Owners of a window cleaning robot refill its tank by hand, so it needs a plug that a fingertip opens, that can't get lost, and that keeps water in at any angle. In mm, with y along from the body's middle and z from the glass, it lies flush in a recess 2 deep in the crown, z = 82 − 15(x/65)² − 2.6(y/140.4)² − 13.8(y/140.4)⁶; the recess is 27.7 wide from y = 113.35, where its corners have a radius of 8.25, narrows from y = 127 by corners of 12.85 radius to a tongue 14.5 wide at y = 138.2, and runs out at the tank's end. Below it a round neck of 10 bore at y = 129 ends at z = 64, and a 2.7 hole at y = 117.6 passes through a roof 1.8 thick, whose inside can be reached until the tank is closed; we need 50,000 a year.

Sealing, hinging and tethering all ask for rubber, so one pressed silicone piece does all three. The flap is 2 mm thick, fills the recess with 0.25 mm of play, and folds between tether and stopper.

The stopper is 10.7 mm across in the 10 mm neck. It is hollow with a 2 mm wall, so that it yields to a thumb. A bead of 11.4 mm springs out just under the neck's end and holds it down.

The tether is a 3.1 mm stud, tight in its 2.7 mm hole, with a 3.8 mm barb behind the roof. A barb that size won't push in, so a 2 mm tail runs on below it. The tail is threaded through and pulled from inside before the tank is closed. Near the tip of the tongue a ridge 0.6 mm high gives the fingertip a hold, and two drops sunk 0.2 mm mark the place for water.

The model, in CadQuery:

```python
"""Filler plug."""

import math
import cadquery as cq

WALL = 2
DRAFT = 1
HALF_WIDTH = 69.7
HEIGHT = 82
CREASE_Z = 67
BAND = 4.7  # width of the bevel in plan
CROWN_HALF_LENGTH = 140.4
CROWN_SAG, CROWN_DIVE = 2.6, 13.8  # fall of the spine toward the tips, its gentle and its late part
SYMBOL_DEPTH = 0.2
TANK_WALL = 1.8
PLUG_BACK, PLUG_W, PLUG_BACK_R, PLUG_FRONT_Y, PLUG_FRONT_R, PLUG_T = 113.6, 27.2, 8, 127, 12.6, 2
TAB_W, TAB_TIP, TAB_R, RIDGE_Y, RIDGE_LENGTH = 14, 143.6, 2.5, 142.1, 10.6
DROPS = [((2, 130), 2.1, (1.8, 126.2)), ((-1.8, 128.1), 1.5, (-1.8, 125.2))]  # round end, its radius, point
FILLER = (0, 129)
FILLER_Z = 64
STOPPER_D = 10.7
TETHER = (0, 117.6)
TETHER_D = 3.1
TETHER_BARB, TAIL_D, TAIL_LENGTH = 3.8, 2, 10  # the tail draws the barb through its hole


def tan(degrees):
    return math.tan(math.radians(degrees))


def polar(radius, degrees, centre=(0, 0)):
    return centre[0] + radius * math.cos(math.radians(degrees)), centre[1] + radius * math.sin(math.radians(degrees))


def belt(rounds):
    """The outline that runs anticlockwise about rounds (x, y, r)."""
    pairs = list(zip(rounds, rounds[1:] + rounds[:1]))
    normals = [math.degrees(math.atan2(b[1] - a[1], b[0] - a[0]) - math.acos((a[2] - b[2]) / math.dist(a[:2], b[:2]))) for a, b in pairs]
    outline = cq.Workplane("XY").moveTo(*polar(rounds[0][2], normals[-1], rounds[0]))
    for k, (a, b) in enumerate(pairs):
        sweep_angle = (normals[k] - normals[k - 1]) % 360
        outline = outline.threePointArc(polar(a[2], normals[k - 1] + sweep_angle / 2, a), polar(a[2], normals[k], a))
        outline = outline.lineTo(*polar(b[2], normals[k], b))
    return outline.close()


def post(at, d, z0, z1, draft):
    """A round of diameter d at z0 that narrows by the draft toward z1."""
    high = abs(z1 - z0)
    return cq.Solid.makeCone(d / 2, d / 2 - high * tan(draft), high, cq.Vector(*at, z0), cq.Vector(0, 0, z1 - z0))


def crown_z(x, y, depth=0):
    t = y / CROWN_HALF_LENGTH
    across = (HEIGHT - CREASE_Z + 0.11 * depth) * (x / (HALF_WIDTH - BAND)) ** 2
    return HEIGHT - depth - across - CROWN_SAG * t**2 - (CROWN_DIVE + 0.16 * depth) * t**6


def above_crown(depth=0):
    """All that lies above the crown around the plug, or above a surface that far under it."""
    points = [[cq.Vector(x, y, crown_z(x, y, depth)) for y in range(105, 151, 3)] for x in range(-20, 21, 4)]
    surface = cq.Face.makeSplineApprox(points, tol=1e-4, minDeg=6, maxDeg=8)
    return cq.Workplane(obj=cq.Solid.extrudeLinear(surface, cq.Vector(0, 0, HEIGHT)))


# plate that follows the crown, with a tab to lift it by
back, front = (PLUG_W / 2 - PLUG_BACK_R, PLUG_BACK + PLUG_BACK_R), (PLUG_W / 2 - PLUG_FRONT_R, PLUG_FRONT_Y)
tab = (
    cq.Workplane("XY")
    .center(0, (TAB_TIP + PLUG_FRONT_Y) / 2)
    .rect(TAB_W, TAB_TIP - PLUG_FRONT_Y)
    .extrude(HEIGHT)
    .edges("|Z")
    .fillet(TAB_R)
)
plug = (
    belt([(*back, PLUG_BACK_R), (*front, PLUG_FRONT_R), (-front[0], front[1], PLUG_FRONT_R), (-back[0], back[1], PLUG_BACK_R)])
    .extrude(HEIGHT)
    .union(tab)
    .intersect(above_crown(PLUG_T))
    .cut(above_crown())
)

ridge = cq.Workplane("XY").center(0, RIDGE_Y).slot2D(RIDGE_LENGTH, 1.2).extrude(HEIGHT)
plug = plug.union(ridge.intersect(above_crown(1)).cut(above_crown(-0.6)))

for end, r, point in DROPS:
    plug = plug.cut(belt([(*end, r), (*point, 0.3)]).extrude(HEIGHT).intersect(above_crown(SYMBOL_DEPTH)))

# hollow stopper with a bead that springs out under the neck, and the barbed stud that tethers the plug, pulled in by its tail before the tank is welded
r, hollow, tip = STOPPER_D / 2, STOPPER_D / 2 - WALL, FILLER_Z - 2.4
stopper = (
    cq.Workplane("XZ", origin=(*FILLER, 0))
    .polyline([(hollow, tip), (r - 0.8, tip), (r + 0.35, tip + 1.5), (r + 0.35, tip + 1.9), (r, FILLER_Z), (r, HEIGHT), (hollow, HEIGHT)])
    .close()
    .revolve(360, (0, 0), (0, 1))
)
plug = plug.union(stopper.cut(above_crown(1)))

under = crown_z(*TETHER) - PLUG_T - TANK_WALL - 0.9
stud = cq.Workplane("XY", origin=(*TETHER, under)).circle(TETHER_D / 2).extrude(HEIGHT - under)
plug = (
    plug.union(stud.cut(above_crown(1)))
    .union(cq.Workplane(obj=post(TETHER, TETHER_BARB, under, under - 3.5, 15)))
    .union(cq.Workplane(obj=post(TETHER, TAIL_D, under - 3, under - TAIL_LENGTH, DRAFT)))
)

result = plug
```
